- Top of a servo motor's cover, and the mount for the motor's cable socket.
- The cover below is a tube, 80 × 66 mm outside with 5 mm chamfers on its corners. From its axis, it has M3 threads at x = ±35.5, y = ±22.
- The socket has an M16 × 1 thread, 5 mm long, and sits on the axis. Its flange is 19 mm across and rests on top.
- A 7 mm cable loops from the plug to a moving head and tugs at it on every stroke. It brings the servo's 230 V, and an earth core.
- For service the top lifts off with the socket still wired.
- Indoors, in plain view. 600 a year.

The socket's thread sets the thickness. A 5 mm plate gives M16 × 1 five full turns, so the socket screws straight in and no nut has to be reached inside the cover. Thin sheet would hold one or two turns and flex with the cable.

The outline repeats the tube's 80 × 66 mm and its chamfers, so the edges run flush. Four countersunk M3 screws sit at the tube's threads. Their countersinks leave about 1.1 mm to the short edges, and nothing stands proud to catch the cable.

I cut the blank from 6061-T6 plate by laser. A jig then locates it for the countersinks and the two threads, the socket's and the earth screw's. Black anodising finishes it. With the four screws out, cap and socket lift away together.

The cap has an earth point of its own: the anodising insulates it from its screws and the socket, and without that point a chafed 230 V core could make it live. An M4 thread goes through the plate at x = 0, y = 20. An M4 × 6 screw from below holds a ring terminal, wired to the socket's earth pin, on a toothed washer that bites through the anodising. With 2 mm of terminal and washer, the screw enters the 5 mm plate by 4 mm and stays below the top.

CAD program (build123d, mm):

```python
"""Servo cover cap. Z is the tube's axis and points up; the cap lies from z = 135 to 140, over a base of 8 and the tube of 127."""

from dataclasses import dataclass
from functools import cache
from build123d import *

BOTH = (-1, 1)
UP = (0, 0, 1)
DOWN = (0, 0, -1)
PITCH = {3: 0.5, 4: 0.7, 5: 0.8, 6: 1.0, 8: 1.25, 16: 2.0}
CLEARANCE = {3: 3.4, 4: 4.5, 5: 5.5, 6: 6.6, 8: 9.0}
COUNTERBORE = {3: 6.5, 4: 8.0, 5: 10.0, 6: 11.0, 8: 15.0}
COUNTERSINK = 2.24  # times the thread, ISO 10642
GREEN_W = 80
GREEN_D = 66
GREEN_H = 127
GREEN_CHAMFER = 5
GREEN_BASE_T = 8
GREEN_CAP_T = 5
GREEN_PORTS = (35.5, 22)


def pairs(a, b):
    """The four corners of a rectangle about the origin."""
    return [(i * a, j * b) for i in BOTH for j in BOTH]


def facing(point, way):
    return Plane(point, z_dir=way).location


def point_of(frame, *point):
    return tuple(round(v, 3) for v in (frame * Pos(*point)).position)


def way_of(frame, way):
    return tuple(round(b - a, 4) for a, b in zip(frame.position, (frame * Pos(*way)).position))


def rods(d, length, way, points, mode=Mode.ADD):
    """Cylinders that start at the points and run along way."""
    with Locations(*[facing(p, way) for p in points]):
        Cylinder(d / 2, length, align=(Align.CENTER, Align.CENTER, Align.MIN), mode=mode)


def holes(d, depth, way, points):
    rods(d, depth, way, points, Mode.SUBTRACT)


def outline(points):
    """A polygon as a face in the XY plane; a third number rounds that corner."""
    with BuildSketch() as sketch:
        Polygon(*[p[:2] for p in points], align=None)
        for x, y, radius in (p for p in points if len(p) == 3):
            fillet(sketch.vertices().sort_by_distance((x, y, 0))[0], radius)
    face = sketch.face()
    return face if face.normal_at().Z > 0 else -face


def prism(points, depth, plane=Plane.XY, mode=Mode.ADD):
    extrude(plane * outline(points), amount=depth, dir=plane.z_dir, mode=mode)


def mirrored(half):
    """A whole outline from its right half."""
    return [*half, *[(-p[0], *p[1:]) for p in reversed(half)]]


def turned(points, mode=Mode.ADD):
    """A body of revolution about Z, from (radius, z) corners."""
    revolve(Plane.XZ * outline(points), Axis.Z, mode=mode)


def level(z):
    return Plane.XY.offset(z)


@dataclass
class Screws:
    """A pattern of like screws. points: where the heads bear; grip: what they clamp; sunk: depth of the counterbore."""

    head: str
    d: int
    length: float
    grip: float
    up: tuple
    points: list
    sunk: float = 0
    locked: bool = False

    @property
    def name(self):
        return f"{self.head} screw {'M' * (self.d in PITCH)}{self.d}x{self.length}" + " with thread lock" * self.locked

    def seen_from(self, frame, sunk=None):
        return Screws(self.head, self.d, self.length, self.grip, way_of(frame, self.up),
            [point_of(frame, *p) for p in self.points], self.sunk if sunk is None else sunk)

    def threads(self, depth):
        """The tapped holes that a bought part has for these screws."""
        return [thread(False, self.d, Vector(p) - Vector(self.up) * self.grip, Vector(p) - Vector(self.up) * (self.grip + depth)) for p in self.points]


def thread(male, d, start, end, pitch=None):
    return {"male": male, "d": d, "pitch": pitch or PITCH[d], "from": [round(v, 3) for v in start], "to": [round(v, 3) for v in end]}


@cache
def hole_form(*corners):
    with BuildPart() as form:
        turned([(0, corners[0][1]), *corners, *([(0, corners[-1][1])] if corners[-1][0] else [])])
    return form.part


def sink(form, screws):
    with Locations(*[facing(p, screws.up) for p in screws.points]):
        add(form, mode=Mode.SUBTRACT)


def clearance(*patterns):
    """Clearance holes, with their counterbores or countersinks."""
    for s in patterns:
        r, rim = CLEARANCE[s.d] / 2, COUNTERSINK * s.d / 2
        mouth = [(rim, 0), (r, r - rim)] if s.head == "Countersunk" else [(COUNTERBORE[s.d] / 2, s.sunk), (COUNTERBORE[s.d] / 2, 0), (r, 0)] if s.sunk else [(r, 0)]
        sink(hole_form(*mouth, (r, -s.grip)), s)


GREEN_TOP = GREEN_BASE_T + GREEN_H + GREEN_CAP_T
GREEN_CAP_SCREWS = Screws("Countersunk", 3, 10, GREEN_CAP_T, UP, [(x, y, GREEN_TOP) for x, y in pairs(*GREEN_PORTS)])


def green_outline(inset=0):
    x, y, c = GREEN_W / 2 - inset, GREEN_D / 2 - inset, GREEN_CHAMFER - 0.6 * inset
    return mirrored([(x - c, -y), (x, c - y), (x, y - c), (x - c, y)])


@cache
def make_servo_cover_cap():
    with BuildPart() as cap:
        prism(green_outline(), GREEN_CAP_T, level(GREEN_TOP - GREEN_CAP_T))
        holes(16, GREEN_CAP_T, DOWN, [(0, 0, GREEN_TOP)])  # M16 x 1 for the servo's socket
        holes(4, GREEN_CAP_T, DOWN, [(0, 20, GREEN_TOP)])  # M4 for the earth screw, which enters from below
        clearance(GREEN_CAP_SCREWS)
    return cap.part


result = make_servo_cover_cap()
```
